- Job: fixed axle of a track roller on a 300 kg class mower. Eight per machine, 2,400 a year.
- It passes through a steel channel 126 mm wide outside, with 5 mm walls and 20.5 mm holes.
- Between the walls, end to end: a bearing inner ring, a spacer tube and a second inner ring, 116 mm in all, bore 20.
- The channel is made 0.5 to 1.5 mm too wide. The axle must draw it in until rings and spacer are solid.
- An M20 lock nut, 24 mm high, goes on at the outboard face. Its friction turns the axle, which must be held from the inboard side.
- Load: 4.6 kN on the roller in a 3 g jolt, shared by bearings 49 mm each side of the middle.
- Wet grit, with washing.

This is a clamp bolt as much as an axle. The bearing bore sets the shank at 19.96 mm. Each bearing's 2.3 kN acts 11.4 mm from the wall's middle, so bending is 26 N m, or 34 MPa; the clamp matters more. Tightened to 120 N m, an M20 thread pulls about 120 / (0.2 × 0.020) = 30 kN, near 120 MPa. C45 carries that without heat treatment.

I turn it from 32 mm bar, which gives the head its diameter with no forging, and zinc plate it. The shank is 154 mm long: 126 for the channel, 24 for the nut and 4 to spare. The last 32 mm are threaded.

A 12 mm hexagon socket in the head takes the key that holds the axle. The head is 12 mm thick because socket and drill point go 11.6 deep, so the shank stays solid.

CAD program (CadQuery, mm):

```python
"""Roller axle."""

import math

import cadquery as cq

AXLE_SHANK = 19.96
AXLE_LENGTH = 154
AXLE_HEAD_D = 32
AXLE_HEAD_T = 12
AXLE_SOCKET = (12, 7)


def socket_hole(socket):
    """How deep a hexagon socket is drilled, to the drill's point."""
    return socket[1] + 1 + 0.3 * socket[0]


ROLLER_AXLE = [(0, -AXLE_LENGTH), (AXLE_SHANK / 2 - 1.8, -AXLE_LENGTH), (AXLE_SHANK / 2, 1.8 - AXLE_LENGTH), (AXLE_SHANK / 2, 0), (AXLE_HEAD_D / 2, 0),
               (AXLE_HEAD_D / 2, AXLE_HEAD_T - 1), (AXLE_HEAD_D / 2 - 1, AXLE_HEAD_T), (0, AXLE_HEAD_T)]
z = AXLE_HEAD_T

flats, depth = AXLE_SOCKET
pin = cq.Workplane("XZ").polyline(ROLLER_AXLE).close().revolve(360, (0, 0), (0, 1))
drilled = (
    cq.Workplane("XZ")
    .polyline([(0, z), (0, z - socket_hole(AXLE_SOCKET)), (flats / 2, z - (depth + 1)), (flats / 2, z)])
    .close()
    .revolve(360, (0, 0), (0, 1))
)
hexagon = (
    cq.Workplane("XY", origin=(0, 0, z))
    .polygon(6, (flats + 0.04) / math.cos(math.pi / 6))
    .extrude(-depth)
)

result = pin.cut(drilled).cut(hexagon)
```
